Two circuit boards stand on either side of a flow meter's measuring tube. One of these supports near each end of the tube holds them both; 4,000 a year are needed.

Seen along the tube's axis:
- The tube is 19 mm across, with a key 3 mm wide along its upper side, whose top is 11 mm from the axis.
- Lengthwise the support fills 6 mm between a 22 mm collar on the tube and a flat steel face or a spring washer (20.3 mm bore, 28 mm outside). A spring force of 40 N passes through it.
- The boards' inner faces lie 20 mm either side of the axis. At each support a board has two screw places, 16 mm above and below the axis, midway along the 6 mm.
- Thread-forming screws of 2.2 mm reach up to 6.4 mm in.
- Everything must stay within 31 mm of the axis.
- The meter works at up to 70 °C, and up to 2.1 W turns to heat inside its closed housing.

Four screw posts, a keyed hub and a plate to join them make a natural moulding. PA6 with 30 % glass holds thread-forming screws well and stays stiff when warm.

The hub is 26 mm across and 6 mm long, so it fills the space and passes the 40 N straight through. Its 19.3 mm bore slides on the tube, and a 3.2 mm keyway sets the boards square to it; bonding takes up the remaining play.

A plate 34 × 30 mm and only 2 mm thick carries the posts, with a 0.5 mm radius at the hub. The posts are 4.8 mm across and end at 20 mm, where the boards rest. They run 8.7 mm inward, so their last 3.7 mm are merged with the plate.

The pilot holes are 1.75 mm wide and 7.2 mm deep, 0.8 mm deeper than the longest screw reach, with a 1.5 mm wall round them. The posts' outer corners stay about 27 mm from the axis.

CAD program (CadQuery, mm):

```python
"""Carrier. The tube's axis is Z, X points up and the boards lie at either end of Y; the origin is midway along the hub."""

import cadquery as cq

SHELL_L = 88
STEP_T = 2
PLATE_X = SHELL_L / 2 - STEP_T
MOULD_PLAY = 0.3
ROOT_R = 0.5
INNER_L = 19
KEYWAY_W = 3.2
KEY_TOP = 11
TUBE_D = 19
SOCKET_X = PLATE_X - INNER_L
BOARD_Y = 20
POST_X, POST_Z, POST_D, POST_L, PILOT_D, PILOT_L = 20, 16, 4.8, 8.7, 1.75, 7.2
CARRIER_W, CARRIER_T, HUB_D, HUB_L = 30, 2, 26, 2 * (SOCKET_X - POST_X)

# plate and hub, with a fillet at the root of the hub on both sides
carrier = (
    cq.Workplane("XY")
    .box(2 * POST_Z + CARRIER_T, CARRIER_W, CARRIER_T)
    .edges("|Z")
    .fillet(1)
    .union(cq.Workplane("XY").circle(HUB_D / 2).extrude(HUB_L / 2, both=True))
    .edges(cq.selectors.BoxSelector((-1, -1, -0.6 * CARRIER_T), (1, 1, 0.6 * CARRIER_T)))
    .fillet(ROOT_R)
)

# bore and keyway
bore = cq.Workplane("XY").circle((TUBE_D + MOULD_PLAY) / 2).extrude(HUB_L, both=True)
keyway = cq.Workplane("XY").box(KEY_TOP + MOULD_PLAY, KEYWAY_W, HUB_L, centered=(False, True, True))
carrier = carrier.cut(bore).cut(keyway)

# posts with pilot holes, from the boards inwards
post_ends = cq.Workplane("XZ", origin=(0, BOARD_Y, 0)).pushPoints([(-POST_Z, 0), (POST_Z, 0)])
posts = post_ends.circle(POST_D / 2).extrude(POST_L)
pilots = post_ends.circle(PILOT_D / 2).extrude(PILOT_L)

result = (
    carrier
    .union(posts)
    .union(posts.mirror("XZ"))
    .cut(pilots)
    .cut(pilots.mirror("XZ"))
)
```
